- Joins a robot's cast elbow housing to its cast forearm, so that the forearm can come off by itself. Both end in flat faces 154 mm across, which may stand up to 15 mm apart.
- Datum: the common axis, and a cross line parallel to the elbow's axis.
- Housing side: 122 mm bore; eight M5 threads on a 143 mm circle, the first 22.5° off the cross line. These screws go in before the forearm.
- Forearm side: four M6 screws, 50 mm either side of the cross line and 18 mm either way along it.
- Each casting has two holes for 6 mm dowels on the cross line, 68 mm from the axis and 11 mm deep.
- Cables with plugs that need a 30 mm way pass through the middle.
- An earth wire bridges the joint on the outside, from casting to casting, so the ring need not conduct.
- Worst load: 1.1 kN m of bending about the cross line, when the elbow hits its stop.
- 150 a year, visible from outside.

The M5 heads have to vanish below the forearm's face. I make the flange 11 mm thick and sink them 8 mm, which leaves 3 mm under each head. A round counterbore on the 143 mm circle would leave a skin of only 0.75 mm at the rim, so the recesses run out as open notches, 9.5 mm wide.

A 4 mm spigot centres the ring roughly in the housing, with 0.14 mm of play. Two 6 × 30 dowels, pressed in the ring, do the real locating on both sides. The spigot also lengthens the four M6 threads to 15 mm, which suits aluminium.

If the joint tips about its rim, 1.1 kN m pulls about 4.1 kN on the worst M6 and 2.3 kN on the worst M5, well below their preload.

The bore is 84 mm. It passes the plugs easily and keeps 8 mm of metal inside the M6 threads. The ring is turned from 6061 tube, drilled in a jig, notched and black anodised.

The part in CadQuery (millimetres):

```python
"""Forearm ring. Drawn along z, which counts from the elbow's axis: the housing's face lies at z = 150 and the forearm's at z = 161.

x is the cross line. The heads of its eight screws lie in notches in the rim.
"""

import cadquery as cq

PRESS = 0.04  # half of it comes off a hole that a dowel is pressed into
LEAD = 0.5  # lead-in chamfers
CLEAR = {4: 4.5, 5: 5.5, 6: 6.6, 8: 9, 10: 11}

RING_DOWEL = (6, 30)
TUBE_R = 77
RING_X = 150
RING_THICK = 11
FLANGE_BORE = 122
RING_BORE = 84
RING_DOWELS = (-68, 68)
RING_PCD, RING_SCREWS, NOTCH_WIDTH, NOTCH_DEPTH = 143, 8, 9.5, 8
JOINT_SPOTS = [(s * 50, t * 18) for s in (-1, 1) for t in (-1, 1)]  # y, and x along the cross line
FOREARM_X = RING_X + RING_THICK

RING_PLAY = 0.14  # its seat is milled; two dowels place housing, ring and forearm

seat = (
    cq.Workplane("XY", origin=(0, 0, RING_X))
    .circle((FLANGE_BORE - RING_PLAY) / 2)
    .extrude(-4)
    .faces("<Z")
    .edges()
    .chamfer(LEAD)
)

ring = (
    cq.Workplane("XY", origin=(0, 0, RING_X))
    .circle(TUBE_R)
    .extrude(RING_THICK)
    .edges("%CIRCLE")
    .chamfer(LEAD)
    .union(seat)
    .faces(">Z")
    .workplane(origin=(0, 0, FOREARM_X))
    .hole(RING_BORE)
    .edges(cq.selectors.RadiusNthSelector(0))
    .chamfer(LEAD)
)

ring = (
    ring.faces(">Z")
    .workplane(origin=(0, 0, FOREARM_X))
    # notches
    .polarArray(RING_PCD / 2 + NOTCH_WIDTH / 2, 180 / RING_SCREWS, 360, RING_SCREWS)
    .slot2D(2 * NOTCH_WIDTH, NOTCH_WIDTH)
    .cutBlind(-NOTCH_DEPTH)
    # housing screws
    .polarArray(RING_PCD / 2, 180 / RING_SCREWS, 360, RING_SCREWS)
    .hole(CLEAR[5])
    # forearm screws
    .pushPoints([(x, y) for y, x in JOINT_SPOTS])
    .hole(6)
    # dowels
    .pushPoints([(x, 0) for x in RING_DOWELS])
    .hole(RING_DOWEL[0] - PRESS / 2)
)

result = ring
```
